This is the output of a model-helicopter servo: gear and shaft that turn a horn through 180 degrees between stops. Heights are from the underside of its wheel. An 8-tooth brass pinion of module 0.5, 25 degrees, shifted +0.3, stands 7.75 mm away and drives it at 2.875:1 from 0 to 4.1 mm. The shaft slides into a 4 x 7 x 2 mm bearing whose lower face is at -5.1 mm and a 5 x 8 x 2 mm one at 6.6 mm. A potentiometer shaft, 1.5 mm with a flat to 1.1 mm, comes up to -0.5 mm and must follow without play. The horn has a 25-tooth, 4.95/4.45 mm spline, starts at 9.8 mm and is held by a 2.2 mm screw. Stop shoulders in the housing lie above 4.1 mm, with 210 degrees between them, centred opposite the pinion. The horn's arm, in line with a spline tooth, stands 90 degrees anticlockwise, from above, of whatever meets the shoulders. Stall is 0.245 N m, with 46 N across the horn's ball at 17.6 mm. 30,000 a year.

Wheel, journals, spline and stop have to agree in angle and axis, so I mould them as one piece in PA6-GF30. The wheel has 23 teeth and a 3.8 mm face; 43 N on a tooth gives about 90 MPa at stall.

The journals must slide into the bearings, so that no press force passes through the balls. A bore may be 0.008 mm small and a good mould holds a journal to 0.01 mm either way, so journals only 0.005 mm under the bores could be 0.013 mm tight. I make them 0.02 mm under, which leaves 0.002 to 0.03 mm of play. Bending is worst at the start of the spline: 46 x 8.2 = 377 N mm on a 4.45 mm root with a 2 mm hole, about 45 MPa.

The stop tab covers 30 degrees and rises 1.9 mm from the wheel, over teeth that never mesh. It leaves 180 degrees between the shoulders.

From below, a flatted socket takes the potentiometer. Three crush ribs 0.045 mm high at its mouth remove the play that moulding tolerance would leave. A drafted pilot from the top takes the horn screw. A ring 1.4 mm deep is cored from the wheel's underside.

CAD program (build123d, mm):

```python
"""Output gear. From the underside of its wheel; the stop tab points along +x.

CASE_H, SPLINE_TOP and the constants in _Z are heights from the underside of the servo's case; OUTPUT_Z is that of the wheel's underside.
"""

import math
from collections import namedtuple
from functools import cache
from build123d import *

CASE_H = 29.2
LEAST_DRAFT = 0.6
PLAY = 0.05  # at thrust faces
GAP = 0.2  # between faces that pass each other
LEAD_IN = 0.3
COVER_Z = 15.6
Teeth = namedtuple("Teeth", "module count shift trim backlash angle")
BACKLASH = 0.03
OUTPUT_WHEEL = Teeth(0.5, 23, -0.3, 0, BACKLASH, 25)
FACE_1, FACE_2, FACE_3, FACE_4, OUTPUT_FACE = 0.8, 1, 1.2, 2.2, 3.8
GEAR_GAP = 6 * PLAY  # between gears that pass each other
WHEEL_1_Z = COVER_Z + GEAR_GAP
WHEEL_2_Z = WHEEL_1_Z + FACE_1 + GEAR_GAP
WHEEL_3_Z = WHEEL_2_Z + FACE_2 + GEAR_GAP
OUTPUT_Z = WHEEL_3_Z + FACE_3 + GEAR_GAP
WHEEL_4_Z = OUTPUT_Z + OUTPUT_FACE + GEAR_GAP
TRAIN_TOP = WHEEL_4_Z + FACE_4
Bearing = namedtuple("Bearing", "bore outside width")
UPPER_BEARING, LOWER_BEARING = Bearing(5, 8, 2), Bearing(4, 7, 2)  # MR85 and MR74
RUNNING_FIT = 0.02
END_FLOAT = 0.15  # the output stands on the lower bearing, and can rise so far
UPPER_BEARING_Z = TRAIN_TOP + GEAR_GAP
LOWER_BEARING_Z = WHEEL_2_Z - GEAR_GAP - LOWER_BEARING.width
UPPER_SHOULDER_D, LOWER_SHOULDER_D = 5.4, 4.7
JOURNAL_PLAY = 0.02  # on the diameter: the shaft slides into the smallest bore
SPLINE_TEETH, SPLINE_D, SPLINE_ROOT_D, SPLINE_TOP = 25, 4.95, 4.45, 32.9  # 25-tooth servo spline
TAB_R = 5.6
TAB_H = 1.9
TAB_ANGLE = 30
OUTPUT_DISH_R0, OUTPUT_DISH_R1, OUTPUT_DISH_H = 2.6, 3.7, 1.4
GATE_ROOM = 0.5  # the foot of the shaft ends inside its bearing, so that the gate's stub clears the potentiometer
GRIP_RIB_R, GRIP_RIB_H, GRIP_RIB_L, GRIP_RIB_Y = 0.2, 0.045, 1.5, 0.45  # crush ribs in the socket for the potentiometer's shaft
POT_SHAFT_D = 1.5
POT_FLAT = 1.1
HORN_SCREW_HOLE = 2.4
HORN_SCREW_PILOT = 2
BASE = (Align.CENTER, Align.CENTER, Align.MIN)
HANG = (Align.CENTER, Align.CENTER, Align.MAX)


def level(z):
    return Plane.XY.offset(z)


def polar(radius, degrees):
    return radius * math.cos(math.radians(degrees)), radius * math.sin(math.radians(degrees))


def tip_radius(teeth):
    return teeth.module * (teeth.count / 2 + 1 + teeth.shift - teeth.trim)


def root_radius(teeth):
    return teeth.module * (teeth.count / 2 - 1.25 + teeth.shift)


@cache
def gear_outline(teeth):
    """Involute teeth with full round roots, the first on +x."""
    pressure = math.radians(teeth.angle)
    pitch_r, step = teeth.module * teeth.count / 2, 360 / teeth.count
    base_r, tip_r, root_r = pitch_r * math.cos(pressure), tip_radius(teeth), root_radius(teeth)
    thickness = teeth.module * (math.pi / 2 + 2 * teeth.shift * math.tan(pressure)) - teeth.backlash / 2

    def half_angle(radius):
        roll = math.acos(min(base_r / radius, 1))
        return math.degrees(thickness / (2 * pitch_r) + math.tan(pressure) - pressure - math.tan(roll) + roll)

    def to_flank(radius):
        """From the middle of a gap at this radius: the distance to the flank, and the radius at which it is nearest. Inside the base circle the flank is radial."""
        gap = math.radians(step / 2 - half_angle(base_r))
        if radius * math.cos(gap) < base_r:
            return radius * math.sin(gap), radius * math.cos(gap)
        distance = base_r * math.radians(step / 2 - half_angle(radius))
        return distance, math.hypot(base_r, math.sqrt(radius**2 - base_r**2) - distance)

    # The root is one arc that touches the root circle and runs into both flanks without a corner
    round_r = 0
    for _ in range(20):
        round_r, foot_r = to_flank(root_r + round_r)
    start_r = max(base_r, foot_r)
    radii = [start_r + (tip_r - start_r) * (k / 6) ** 1.5 for k in range(7)]
    with BuildSketch() as outline:
        with BuildLine():
            for k in range(teeth.count):
                middle = k * step
                for side in (-1, 1):
                    Spline([polar(r, middle + side * half_angle(r)) for r in radii])
                    if start_r > foot_r:
                        Line(polar(foot_r, middle + side * half_angle(foot_r)), polar(start_r, middle + side * half_angle(start_r)))
                ThreePointArc([polar(tip_r, middle + side * half_angle(tip_r)) for side in (-1, 0, 1)])
                ThreePointArc(polar(foot_r, middle + half_angle(foot_r)), polar(root_r, middle + step / 2), polar(foot_r, middle + step - half_angle(foot_r)))
        make_face()
    return outline.sketch


def spline_outline(first_tooth):
    """The serration of shaft and horn: a push fit."""
    step = 360 / SPLINE_TEETH
    flanks = [(SPLINE_ROOT_D, -0.4), (SPLINE_D, -0.12), (SPLINE_D, 0.12), (SPLINE_ROOT_D, 0.4)]
    with BuildSketch() as outline:
        Polygon([polar(d / 2, first_tooth + (k + share) * step) for k in range(SPLINE_TEETH) for d, share in flanks], align=None)
    return outline.sketch


def sector(radius, angle):
    """A slice of a disc, centred on +x."""
    with BuildSketch() as outline:
        with BuildLine():
            Polyline(polar(radius, -angle / 2), (0, 0), polar(radius, angle / 2))
            ThreePointArc(polar(radius, -angle / 2), (radius, 0), polar(radius, angle / 2))
        make_face()
    return outline.sketch


def flatted_round():
    """The section of the potentiometer's shaft and of its socket, a push fit; the flat is toward +x."""
    with BuildSketch() as outline:
        Circle(POT_SHAFT_D / 2)
        with Locations((POT_FLAT - POT_SHAFT_D / 2, 0)):
            Rectangle(POT_SHAFT_D, POT_SHAFT_D * 2, align=(Align.MIN, Align.CENTER), mode=Mode.SUBTRACT)
    return outline.sketch


def grip_ribs():
    """Crush ribs, two on the flat of the socket and one facing it, so that the potentiometer follows the output without play."""
    sunk = GRIP_RIB_R - GRIP_RIB_H
    flat_x, back_x = POT_FLAT - POT_SHAFT_D / 2 + sunk, -POT_SHAFT_D / 2 - sunk
    with BuildSketch() as ribs:
        with Locations((flat_x, -GRIP_RIB_Y), (flat_x, GRIP_RIB_Y), (back_x, 0)):
            Circle(GRIP_RIB_R)
    return ribs.sketch


def dish(hub_r, rim_r, z, depth):
    """The ring with rounded corners that is cored out of a wheel's face, so deep to each side of z."""
    with BuildPart() as ring:
        with BuildSketch(Plane.XZ):
            with Locations(((hub_r + rim_r) / 2, z)):
                RectangleRounded(rim_r - hub_r, 2 * depth, GAP)
        revolve(axis=Axis.Z)
    return ring.part


foot, lower = LOWER_BEARING_Z + GATE_ROOM - OUTPUT_Z, LOWER_BEARING_Z + LOWER_BEARING.width - OUTPUT_Z
upper, neck, top = UPPER_BEARING_Z - END_FLOAT - OUTPUT_Z, CASE_H - OUTPUT_Z, SPLINE_TOP - OUTPUT_Z
lower_r, upper_r = (LOWER_BEARING.bore - JOURNAL_PLAY) / 2, (UPPER_BEARING.bore - JOURNAL_PLAY) / 2
with BuildPart() as gear:
    extrude(gear_outline(OUTPUT_WHEEL), amount=OUTPUT_FACE)
    with BuildSketch(Plane.XZ):
        Polygon((0, foot), (lower_r - GAP, foot), (lower_r, foot + LEAD_IN), (lower_r, lower), (LOWER_SHOULDER_D / 2, lower), (LOWER_SHOULDER_D / 2 + PLAY, 0),
                (UPPER_SHOULDER_D / 2 + 2 * PLAY, 0), (UPPER_SHOULDER_D / 2, upper), (upper_r, upper), (upper_r, upper + END_FLOAT + UPPER_BEARING.width),
                (SPLINE_D / 2 + RUNNING_FIT / 2, neck), (0, neck), align=None)
    revolve(axis=Axis.Z)
    with BuildSketch(level(neck)):
        add(spline_outline(90))
    extrude(amount=top - neck)
    # The tab stands on teeth that never come into mesh
    extrude(sector(TAB_R, TAB_ANGLE), amount=OUTPUT_FACE + TAB_H)
    add(dish(OUTPUT_DISH_R0, OUTPUT_DISH_R1, 0, OUTPUT_DISH_H), mode=Mode.SUBTRACT)
    # Flatted socket for the potentiometer's shaft, ribbed at its mouth, and pilot hole for the horn screw
    with BuildSketch(level(foot)):
        add(flatted_round())
    extrude(amount=-foot, mode=Mode.SUBTRACT)
    with BuildSketch(level(foot)):
        add(grip_ribs())
    extrude(amount=GRIP_RIB_L)
    Cone(HORN_SCREW_PILOT / 2 - top * math.tan(math.radians(LEAST_DRAFT)), HORN_SCREW_PILOT / 2, top, align=BASE, mode=Mode.SUBTRACT)
    with Locations((0, 0, top)):
        Cone(HORN_SCREW_HOLE / 2 - LEAD_IN, HORN_SCREW_HOLE / 2, LEAD_IN, align=HANG, mode=Mode.SUBTRACT)

result = gear.part
```
